A drone's arm folds sideways at a joint that a hand-turned nut locks. Design the joint's inner half; 2,400 a year, outdoors and wet.

Datum: the joint's face on the arm's axis.
- Behind it: a carbon tube, 40 mm outside and 37 mm bore, ending 24 mm from the face.
- In front: the other half, 48.4 mm in diameter, which butts on the face when open. Its knuckle, of 5.5 mm radius, fills 12.2 mm of height with its spring, centred on the axis. It turns by 115 degrees on a vertical 4 mm dowel, 20 mm long, 18.5 mm beside the axis in the face's plane.
- The nut has a 50 x 3 mm stub trapezoidal thread with 15 degree flanks, engaged from 9 to 19 mm behind the face. Its bore is 48.5 mm. Its mouth, 50.3 mm wide, ends 24 mm behind the face. It must slide off forwards, and not shake loose.
- Two 4.4 mm leads and one of 2.5 mm pass through with slack.
- Bending when locked: 59 N m.

Nearly every surface is round about the arm's axis, so I turn the fork from 6061-T6 and then mill the knuckle.

A spigot 36.7 mm in diameter and 40 mm long is bonded in the tube, with a 0.15 mm film all round. Two M4 cross screws, 30 mm behind the face, back up the bond. The wall stays thick as far as 34 mm to give them thread, then opens to a 33 mm bore to save weight.

The head is 48.4 mm across, so the nut's bore supports it closely. The thread stands on it up to 50 mm. Behind the thread a groove with a 47 mm floor takes a 2 mm O-ring. The nut's mouth squeezes this to 1.65 mm, and the drag keeps the nut from running back.

The two ears leave a 12.2 mm slot and stay inside the head's diameter, so the nut can pass. The dowel is a press fit in them. The slot's floor is sloped to stop the other half at 115 degrees. A 26 mm bore leaves the leads room to bend. They slide over its front edges as the arm folds. Left sharp, at about 50 degrees where the slot breaks into the bore, these could cut the insulation, so all edges round the bore's mouth are rounded to 1 mm. The leads bend over the mouth of the other half's bore too, and I ask its designer for the same 1 mm there.

The model, in CadQuery:

```python
"""Hinge fork. The origin is the brief's datum; z runs outward along the arm, and x down."""

import math
import cadquery as cq


def sin(a):
    return math.sin(math.radians(a))


def cos(a):
    return math.cos(math.radians(a))


def tan(a):
    return math.tan(math.radians(a))


HEAD_D = 48.4
FORK_HEAD = 24
SPIGOT_D, SPIGOT_L, SPIGOT_BORE, HINGE_BORE, FORK_WEB = 36.7, 40, 33, 26, 34
LOCK_THREAD = 50
LOCK_PITCH = 3
LOCK_THREAD_Z = -9
LOCK_FLANK = 15
LOCK_FLOOR = 1.35
LOCK_RING, LOCK_GROOVE_W, LOCK_LAND = (47, 2), 2.7, 1.4  # O-ring, whose drag of about 2 N m keeps the nut from running back
LOCK_GROOVE_Z = LOCK_LAND - FORK_HEAD
FORK_THREAD_END = LOCK_GROOVE_Z + LOCK_GROOVE_W
PIVOT_Y = 18.5
PIVOT_D = 4
PIN_PRESS = 0.02
KNUCKLE_R, KNUCKLE_ROOT_R, FORK_W = 5.5, 5.2, 12.2
RELIEF_R, RELIEF_FLOOR, SPOT_D, SPOT_X = 16, 5.9, 6, 10.8
FOLD = 115
FORK_SCREW_Z = -30
MOUTH_R, MOUTH_GAP = 1, 0.02  # radius of the bore's front edges, which the leads slide over; the rounding cut stays this far inside the bore, so that no faces coincide


def turned(points):
    """A round piece, from (radius, z)."""
    return cq.Workplane("XZ").polyline(points).close().revolve(360, (0, 0, 0), (0, 1, 0))


def helical_rib(section, pitch, start, turns):
    """A section (radius, z) wound right-handed from z = start, in half turns."""
    helix = cq.Wire.makeHelix(pitch, pitch / 2, section[0][0])
    half_turn = cq.Workplane("XZ").polyline(section).close().sweep(helix, isFrenet=True)
    return [
        half_turn.rotate((0, 0, 0), (0, 0, 1), 180 * i).translate((0, 0, start + i * pitch / 2))
        for i in range(round(2 * turns))
    ]


def hinge_profile():
    """Outside and bore of the fork as turned, from the spigot's end to the knuckle; z = 0 is the butting face."""
    end, r, top = -FORK_HEAD - SPIGOT_L, HEAD_D / 2, KNUCKLE_R + 0.5
    crest, floor = LOCK_THREAD / 2, LOCK_RING[0] / 2
    collar = [
        (crest, -FORK_HEAD),
        (crest, LOCK_GROOVE_Z),
        (floor, LOCK_GROOVE_Z),
        (floor, FORK_THREAD_END),
        (r, FORK_THREAD_END),
    ]
    outside = [
        (SPIGOT_D / 2 - 0.7, end),
        (SPIGOT_D / 2, end + 0.7),
        (SPIGOT_D / 2, -FORK_HEAD),
        *collar,
        (r, top),
    ]
    bore = [
        (SPIGOT_BORE / 2 + 0.4, end),
        (SPIGOT_BORE / 2, end + 0.4),
        (SPIGOT_BORE / 2, -FORK_WEB - (SPIGOT_BORE - HINGE_BORE) / 2),
        (HINGE_BORE / 2, -FORK_WEB),
        (HINGE_BORE / 2, top),
    ]
    return outside, bore


KNUCKLE_ROOT_Y = PIVOT_Y - math.sqrt((KNUCKLE_R + KNUCKLE_ROOT_R) ** 2 - KNUCKLE_ROOT_R**2)
KNUCKLE_FLANK = 10
RELIEF_SLOPE = FOLD - 91  # the mate's flank lands on this floor when the arm is folded
RELIEF_CENTRE = cq.Vector(PIVOT_Y, 0) + cq.Vector(sin(RELIEF_SLOPE), cos(RELIEF_SLOPE)) * (RELIEF_R - RELIEF_FLOOR)


def knuckle_line():
    """The butting face and the knuckle, in (y, z)."""
    centre, root = cq.Vector(PIVOT_Y, 0), cq.Vector(KNUCKLE_ROOT_Y, KNUCKLE_ROOT_R)
    blend = centre + (root - centre).normalized() * KNUCKLE_R
    flank = centre + cq.Vector(cos(KNUCKLE_FLANK), sin(KNUCKLE_FLANK)) * KNUCKLE_R
    flank_end = flank + cq.Vector(sin(KNUCKLE_FLANK), -cos(KNUCKLE_FLANK)) * 4
    root_middle = root + cq.Vector(cos(60), -sin(60)) * KNUCKLE_ROOT_R
    return (
        cq.Workplane("YZ", origin=(-HEAD_D, 0, 0))
        .moveTo(-HEAD_D / 2 - 2, 0)
        .lineTo(KNUCKLE_ROOT_Y, 0)
        .threePointArc((root_middle.x, root_middle.y), (blend.x, blend.y))
        .threePointArc((PIVOT_Y, KNUCKLE_R), (flank.x, flank.y))
        .lineTo(flank_end.x, flank_end.y)
    )


def at_mouth(edge):
    """Whether it is one of the bore's front edges."""
    middle = edge.positionAt(0.5)
    return edge.geomType() != "LINE" and abs(math.hypot(middle.x, middle.y) - HINGE_BORE / 2) < 0.1 and abs(middle.z) < 25


def relief(width):
    """Room for the other half's knuckle, joined with the bore so that the edges between them are rounded."""
    bore = HINGE_BORE / 2 - MOUTH_GAP
    middle = RELIEF_CENTRE + cq.Vector(cos(RELIEF_SLOPE), -sin(RELIEF_SLOPE)) * 15
    room = (
        cq.Workplane("YZ", origin=(-HEAD_D / 2, 0, 0))
        .pushPoints([(middle.x, middle.y)])
        .slot2D(30 + 2 * RELIEF_R, 2 * RELIEF_R, -RELIEF_SLOPE)
        .extrude(HEAD_D)
        .union(cq.Workplane("XY", origin=(0, 0, -30)).circle(bore).extrude(60))
    )
    room = room.edges().filter(at_mouth).fillet(MOUTH_R)
    plan = (
        cq.Workplane("XY", origin=(0, 0, -15))
        .circle(bore - MOUTH_GAP)
        .extrude(25)
        .union(cq.Workplane("XY", origin=(0, HEAD_D / 2, -15)).rect(width, HEAD_D).extrude(25))
        .edges("|Z")
        .filter(lambda e: 1 < e.Center().y < HEAD_D - 1)
        .fillet(MOUTH_R)
    )
    return room.intersect(plan)


def hinge_half(pin_hole):
    outside, bore = hinge_profile()
    above = knuckle_line().lineTo(HEAD_D, HEAD_D).lineTo(-HEAD_D, HEAD_D).close().extrude(2 * HEAD_D)
    half = turned(outside + bore[::-1]).cut(above)
    half = half.edges().filter(at_mouth).fillet(MOUTH_R)
    pin = cq.Workplane("YZ", origin=(-HEAD_D, PIVOT_Y, 0)).circle(pin_hole / 2).extrude(2 * HEAD_D)
    return half.cut(relief(FORK_W)).cut(pin)


def lock_thread(root, crest, entry, end, rib_z):
    """From its chamfered entry to its end; a rib's middle crosses +x at rib_z, a little below both."""
    height = crest - root
    flank = [(root + h, (LOCK_PITCH - LOCK_FLOOR) / 2 - h * tan(LOCK_FLANK)) for h in (-0.3, height)]
    blank = turned([(root - 1, entry + 1), (crest + 1, entry - height - 1), (crest + 1, end), (root - 1, end)])
    ribs = helical_rib(
        [(r, -z) for r, z in flank] + flank[::-1],
        LOCK_PITCH,
        rib_z,
        math.ceil((entry - rib_z) / LOCK_PITCH + 0.3),
    )
    solids = [solid for rib in ribs for solid in rib.val().intersect(blank.val()).Solids()]
    return cq.Workplane("XY").newObject(solids)


FORK_RIB_Z = -20.5

spot = cq.Workplane("YZ", origin=(SPOT_X, PIVOT_Y, 0)).circle(SPOT_D / 2).extrude(15)
screw = cq.Workplane("XZ", origin=(0, HEAD_D, FORK_SCREW_Z)).circle(4 / 2).extrude(2 * HEAD_D)

result = (
    hinge_half(PIVOT_D - PIN_PRESS)
    .union(lock_thread(HEAD_D / 2, LOCK_THREAD / 2, LOCK_THREAD_Z, FORK_THREAD_END, FORK_RIB_Z))
    .cut(spot)
    .cut(screw)
)
```
